In a screw feeder, loose M3 screws slide down a trough into the open mouth of a turning drum. This part closes the trough's rear end and keeps screws off the drum's rim and gear. 600 a year.

Heights are from the drum's axis, depths backward from the trough's rear edge.
- Trough, 1.5 stainless sheet, inside: floor 24 wide at height −35, flanks at 45 degrees up to +7, then walls 108 apart up to +48. The part becomes one with it.
- Drum: front face at depth 2, bore radius 39, outer radius 43, gear radius 46.
- Screws arrive at height −33 and must pass into the drum.
- The filling opening above, at height 65, reaches back to depth 19, so screws also fall behind the trough's edge.
- An 8 mm shaft runs front to back at height 56 and turns.
- The case is 111 wide inside.

Screws reach the gear in two ways, past the mouth and from above, so one bent sheet blocks both. I use the trough's own material, 1.5 mm stainless 304, and weld the two together.

The upright wall stands 0.5 in front of the drum. Its round mouth has a radius of 36, so it covers the rim and 3 mm of the bore, and its lower edge at −36 lies below the arriving screws. Round the mouth the sheet goes on to radius 43. Elsewhere it follows the flanks and stands about 3 mm beyond their outside, a ledge for the weld.

At height 48 the sheet bends back and rises at 39 degrees to depth 20.5, past the filling opening's rear edge. What falls on this shield slides forward into the trough. The shaft crosses it at a slant, so its hole is a slot, 9 by 16.

CAD program (FreeCAD, mm):

```python
"""Hopper back.

Here y runs backward from the case's front and z up from its underside:
the trough's rear edge lies at y = 116, the drum's axis at z = 62.
"""

import math
import FreeCAD as App
import Part
from FreeCAD import Vector

FEEDER_HALF = 55.5
STEP_Y = 69
LID_Y = (86, 135)
SKIN = 1.2
WALL_T = 6
FRONT_WALL_Y = STEP_Y + SKIN
HOPPER_T, HOPPER_Y, HOPPER_FLOOR, HOPPER_FLAT, HOPPER_TOP = 1.5, (FRONT_WALL_Y + WALL_T, 116), 27, 12, 110
HOPPER_HALF = FEEDER_HALF - HOPPER_T
HOPPER_KNEE = HOPPER_FLOOR + HOPPER_HALF - HOPPER_FLAT  # flanks at 45 degrees
MOUTH_R, SHIELD_END = 36, (LID_Y[1] + 1.5, 126)
SHIELD_LINE = ((HOPPER_Y[1] + HOPPER_T / 2, 15), (HOPPER_Y[1] + HOPPER_T / 2, HOPPER_TOP), SHIELD_END)
DRUM_Z = 62
DRUM_R = 43
BRUSH_Z = 118
BRUSH_SHAFT_D = 8


def folded(line, t, x):
    """The section at x of a sheet that rises, then bends backward, round its middle line; its inside radius is t."""
    (ya, za), (y0, z0), (y1, z1) = line
    slope = math.atan2(z1 - z0, y1 - y0)
    turn = math.pi / 2 - slope
    middle_r = 1.5 * t
    centre = Vector(x, y0 + middle_r, z0 - middle_r * math.tan(turn / 2))

    def bend(r):
        angles = (math.pi, math.pi - turn / 2, math.pi - turn)
        return [centre + Vector(0, r * math.cos(a), r * math.sin(a)) for a in angles]

    outer, inner = bend(2 * t), bend(t)
    across = Vector(0, -math.sin(slope), math.cos(slope)) * (t / 2)
    end = Vector(x, y1, z1)
    foot_outer, foot_inner = Vector(x, ya - t / 2, za), Vector(x, ya + t / 2, za)
    edges = [
        Part.LineSegment(foot_outer, outer[0]).toShape(),
        Part.Arc(*outer).toShape(),
        Part.LineSegment(outer[2], end + across).toShape(),
        Part.LineSegment(end + across, end - across).toShape(),
        Part.LineSegment(end - across, inner[2]).toShape(),
        Part.Arc(*inner[::-1]).toShape(),
        Part.LineSegment(inner[0], foot_inner).toShape(),
        Part.LineSegment(foot_inner, foot_outer).toShape(),
    ]
    return Part.Face(Part.Wire(edges))


def slot(length, width, depth):
    """A slot along y, centred on the origin."""
    r, h, z = width / 2, (length - width) / 2, -depth / 2
    edges = [
        Part.LineSegment(Vector(r, -h, z), Vector(r, h, z)).toShape(),
        Part.Arc(Vector(r, h, z), Vector(0, h + r, z), Vector(-r, h, z)).toShape(),
        Part.LineSegment(Vector(-r, h, z), Vector(-r, -h, z)).toShape(),
        Part.Arc(Vector(-r, -h, z), Vector(0, -h - r, z), Vector(r, -h, z)).toShape(),
    ]
    return Part.Face(Part.Wire(edges)).extrude(Vector(0, 0, depth))


def make_hopper_back():
    """Masks the drum but for its round mouth; its shield leads what is poured in past the gears."""
    (y0, z0), (y1, z1) = SHIELD_LINE[1:]
    slope = math.atan2(z1 - z0, y1 - y0)
    plate = folded(SHIELD_LINE, HOPPER_T, -FEEDER_HALF).extrude(Vector(2 * FEEDER_HALF, 0, 0))

    # the cuts through the upright run 1 mm past both its sides
    y, depth = HOPPER_Y[1] - 1, HOPPER_T + 2
    back = Vector(0, 1, 0)
    low = HOPPER_KNEE - 3 * HOPPER_T
    points = [(-FEEDER_HALF, 0), (FEEDER_HALF, 0), (FEEDER_HALF, low), (0, low - FEEDER_HALF), (-FEEDER_HALF, low)]
    outline = Part.makePolygon([Vector(x, y, z) for x, z in points + points[:1]])
    flanks = Part.Face(outline).extrude(back * depth)
    flanks = flanks.cut(Part.makeCylinder(DRUM_R, depth + 2, Vector(0, y - 1, DRUM_Z), back))
    plate = plate.cut(flanks)
    plate = plate.cut(Part.makeCylinder(MOUTH_R, depth, Vector(0, y, DRUM_Z), back))
    plate = plate.cut(Part.makeBox(2 * DRUM_R, depth, DRUM_Z - DRUM_R + 0.5, Vector(-DRUM_R, y, 0)))

    brush_slot = slot(16, BRUSH_SHAFT_D + 1, 2 * HOPPER_T)
    brush_slot.Placement = App.Placement(
        Vector(0, y0 + (BRUSH_Z - z0) / math.tan(slope), BRUSH_Z),
        App.Rotation(Vector(1, 0, 0), math.degrees(slope)),
    )
    return plate.cut(brush_slot).removeSplitter()


result = make_hopper_back()
Part.show(result)
```
